- Purpose: carry a forward-looking obstacle radar ahead of a drone's landing gear.
- Support: a level cross tube, 15.9 mm in diameter. A clamp under it offers two M4 threads facing up, 12.5 mm ahead of and behind the tube's axis.
- Radar: 62 x 62 x 22 mm and 90 g. Its upright back lies 75.3 mm ahead of the tube's axis. It has two M4 threads, 18 mm apart and 21.1 mm above the top of the tube. Its lead, 4 mm thick, leaves the back 23 mm to one side of the middle and 17 mm above the top of the tube.
- Load: allow ten times the radar's weight for shaking, 9 N.
- Rain, spray and rotor wash.
- Yearly need: 200.

One face must lie on top of the tube and the other stand upright behind the radar, so a strip with a single bend does the job. I cut it by laser from 3.04 mm 5052-H32, which bends cleanly at a 3.5 mm inner radius, and anodise it.

The strip is 38 mm wide, which leaves 2 mm beside the radar's lead. Shaking puts 9 N at the radar's middle, 74 mm ahead of the front clamp screw: 0.66 N m. Across that 4.5 mm hole the section has 52 mm³, so the stress is only 13 MPa.

The foot is 95 mm long and ends 7.5 mm behind the rear hole. The upright is 31 mm high, enough to reach 10 mm past the radar's screws. The clamp's screws pull the foot down on the tube, so the same two screws hold bracket and clamp.

The part in CadQuery (millimetres):

```python
"""Radar bracket, in the drone's coordinates: front toward -y, z up. The cross tube's axis lies at y = -264.7, z = 182."""

import math
import cadquery as cq

SIDES = (-1, 1)
CLEAR = {3: 3.4, 4: 4.5, 5: 5.5, 6: 6.6, 8: 9}
BRACKET_T = 3.04
BEND_R = 3.5  # inner radius


def sin(a): return math.sin(math.radians(a))


def cos(a): return math.cos(math.radians(a))


ARM_Z = 490
BOX = 41.275
FRAME_LOW = ARM_Z - BOX / 2
LEG_LEAN = 11.5
LEG_RAKE = 25
LEG_MID = 40
LEG_HALF = 168

BRACE_D = 15.875
BRACE_Z = 182
BRACE_Y = LEG_MID - LEG_HALF - (FRAME_LOW - BRACE_Z) * sin(LEG_RAKE) / (cos(LEG_LEAN) * cos(LEG_RAKE))
SADDLE_PITCH = 12.5
TRAY_LOW = BRACE_Z + BRACE_D / 2
RADAR_Y = -340
RADAR_Z = 199
RADAR_SCREWS = [(s * 9, 211) for s in SIDES]

RADAR_SECTION = [
    (RADAR_Y, RADAR_Z + 22),
    (RADAR_Y, TRAY_LOW),
    (BRACE_Y + 20, TRAY_LOW),
    (BRACE_Y + 20, TRAY_LOW + BRACKET_T),
    (RADAR_Y + BRACKET_T, TRAY_LOW + BRACKET_T),
    (RADAR_Y + BRACKET_T, RADAR_Z + 22),
]
RADAR_BRACKET_W = 38

bracket = (
    cq.Workplane("YZ")
    .polyline(RADAR_SECTION)
    .close()
    .extrude(RADAR_BRACKET_W / 2, both=True)
    .edges(cq.selectors.NearestToPointSelector((0, RADAR_Y + BRACKET_T, TRAY_LOW + BRACKET_T)))
    .fillet(BEND_R)
    .edges(cq.selectors.NearestToPointSelector((0, RADAR_Y, TRAY_LOW)))
    .fillet(BEND_R + BRACKET_T)
)

radar_holes = (
    cq.Workplane("XZ", origin=(0, RADAR_Y, 0))
    .pushPoints(RADAR_SCREWS)
    .circle(CLEAR[4] / 2)
    .extrude(-BRACKET_T)
)
saddle_holes = (
    cq.Workplane("XY", origin=(0, BRACE_Y, TRAY_LOW))
    .pushPoints([(0, s * SADDLE_PITCH) for s in SIDES])
    .circle(CLEAR[4] / 2)
    .extrude(BRACKET_T)
)

result = bracket.cut(radar_holes).cut(saddle_holes)
```
